- Mast and housing for an ultrasonic ranger, turned from side to side by a micro servo on a classroom robot.
- Datum: the servo's axis, at the servo's round top (11.8 mm across).
- Output: 21-tooth spline, 4.8 mm over its teeth and 4.4 mm at the root, 3.5 mm high, with an M2 thread in its end.
- Ranger board: 40 × 18 × 1.2 mm. Parts behind it reach back 3.8 mm. Four pins at 2.54 mm point up from its top edge, and a plug 10.2 mm wide goes on from above.
- The ranger's middle must be at least 25 mm up, to see over the robot's front.
- A flat cover 2 mm thick closes the front, held by two 2.9 mm tapping screws 52.5 mm apart.
- Load: 10 N rearward at the ranger's middle.
- Made 1,500 times a year.

The toothed socket and the board's seat can't be cut from sheet, so I mould mast and housing as one piece in black ABS, open to the front.

The ranger's middle is 27 mm above the foot. The housing is 47.5 × 23.6 mm with 1.6 mm walls and 1° of draft. Four ledges stand behind the board's long edges, and its front is flush with the rim, so the cover clamps it. A notch in the top lets the plug on. Bosses behind two ears take the tapping screws in 2.3 mm pilots.

The foot grips the spline over 3.3 mm and stands 0.2 mm above the servo. Under the knock the socket sees roughly 37 MPa, close to what ABS bears; if the head tilts, the foot lands on the servo. One slide forms the socket, the screw hole and four small cores that thin the foot.

The mast is hollow above the foot, so a screwdriver reaches the centre screw before the ranger goes in.

The part in CadQuery (millimetres):

```python
"""Head. Mast and back of the head in one, open to the front.

X is across, Y up and Z forward. The origin is on the servo's axis at the mast's foot, 0.2 above the servo's round top.
"""

import math

import cadquery as cq

m2_hole = 2.4
lead_in = 0.4
draft = 1
dome_top = 11
spline_d, spline_root, spline_teeth, spline_top, foot_gap = 4.8, 4.4, 21, 14.5, 0.2
spline_grip = spline_top - dome_top - foot_gap
head_w, head_h, head_r, head_d, head_y, head_wall, face_t = 47.5, 23.6, 4, 10, 27, 1.6, 2
lug_span, lug_h, lug_r, lug_pitch = 58.5, 12, 2.5, 52.5
mast_w, foot_h = 10.5, 4.9
sonar_h = 18
sonar_t = 1.2
pin_pitch = 2.54
pin_z = -0.7
lug_pilot, rib_t, rib_x, foot_core, foot_core_pitch = 2.3, 1, 14, 1.6, (6.4, 6)  # inside the head
seam_z = head_d / 2 - face_t


def spline_points():
    """The 21-tooth, 4.8 mm spline of a 9 g servo."""
    points = []
    for k in range(2 * spline_teeth):
        r, a = (spline_root if k % 2 else spline_d) / 2, math.pi * k / spline_teeth
        points.append((r * math.cos(a), r * math.sin(a)))
    return points


def rounded(width, height, radius):
    """A rectangle with round corners."""
    return cq.Sketch().rect(width, height).vertices().fillet(radius)


def head_block(inset, foot, depth):
    """The head with the mast below it, so far inside the outer face and from that height up, drafted to the back."""
    block = (
        cq.Workplane("XY", origin=(0, head_y, seam_z))
        .placeSketch(rounded(head_w - 2 * inset, head_h - 2 * inset, head_r - inset))
        .extrude(-depth, taper=draft)
    )
    mast = (
        cq.Workplane("XY", origin=(0, (head_y + foot) / 2, seam_z))
        .rect(mast_w - 2 * inset, head_y - foot)
        .extrude(-depth, taper=draft)
    )
    return block.union(mast)


deep, board_back = head_d - face_t, seam_z - sonar_t
seam = cq.Workplane("XY", origin=(0, head_y, seam_z))

lugs = seam.placeSketch(rounded(lug_span, lug_h, lug_r)).extrude(-face_t)

# screw bosses behind the lugs
boss_l, boss_w, boss_h = lug_span - 0.2, lug_span - lug_pitch, deep - 0.5
boss_draft = 2 * boss_h * math.tan(math.radians(draft))
bosses = (
    cq.Workplane("XY", origin=(0, head_y, seam_z))
    .slot2D(boss_l, boss_w)
    .workplane(offset=-boss_h)
    .slot2D(boss_l - boss_draft, boss_w - boss_draft)
    .loft(ruled=True)
)

room = head_block(head_wall, foot_h, deep - head_wall).faces("<Z").edges().fillet(0.5)

foot = cq.Workplane("XY", origin=(0, foot_h / 2, seam_z)).rect(mast_w, foot_h).extrude(face_t)

# ledges behind the sonar board
ledge_h = board_back + head_d / 2 - head_wall / 2
ledge_draft = 2 * ledge_h * math.tan(math.radians(draft / 2))
ledges = (
    cq.Workplane("XY", origin=(0, head_y, board_back - ledge_h))
    .rarray(2 * rib_x, sonar_h, 2, 2)
    .rect(rib_t + ledge_draft, head_h - sonar_h - head_wall + ledge_draft)
    .extrude(ledge_h, taper=draft / 2)
)

# notch for the plug
notch = (
    cq.Workplane("XY", origin=(0, head_y + head_h / 2, seam_z))
    .rect(4 * pin_pitch + 0.8, 3 * head_wall)
    .extrude(pin_z - 2 - seam_z, taper=draft)
)

# socket for the servo's spline, and cores in the foot's corners
socket = cq.Workplane("XZ").polyline(spline_points()).close().extrude(-spline_grip)
cores = cq.Workplane("XZ").rarray(*foot_core_pitch, 2, 2).circle(foot_core / 2).extrude(-spline_grip)

head = (
    head_block(0, 0, deep)
    .union(lugs)
    .union(bosses)
    .cut(room)
    .union(foot)
    .union(ledges)
    .cut(notch)
    .copyWorkplane(cq.Workplane("XY", origin=(0, head_y, seam_z)))
    .rarray(lug_pitch, 1, 2, 1)
    .cskHole(lug_pilot, lug_pilot + 2 * lead_in, 90, depth=deep)
    .cut(socket)
    .cut(cores)
    .copyWorkplane(cq.Workplane("XZ"))
    .pushPoints([(0, 0)])
    .cskHole(m2_hole, spline_d + 0.2, 90, depth=foot_h + 1)
)

result = head
```
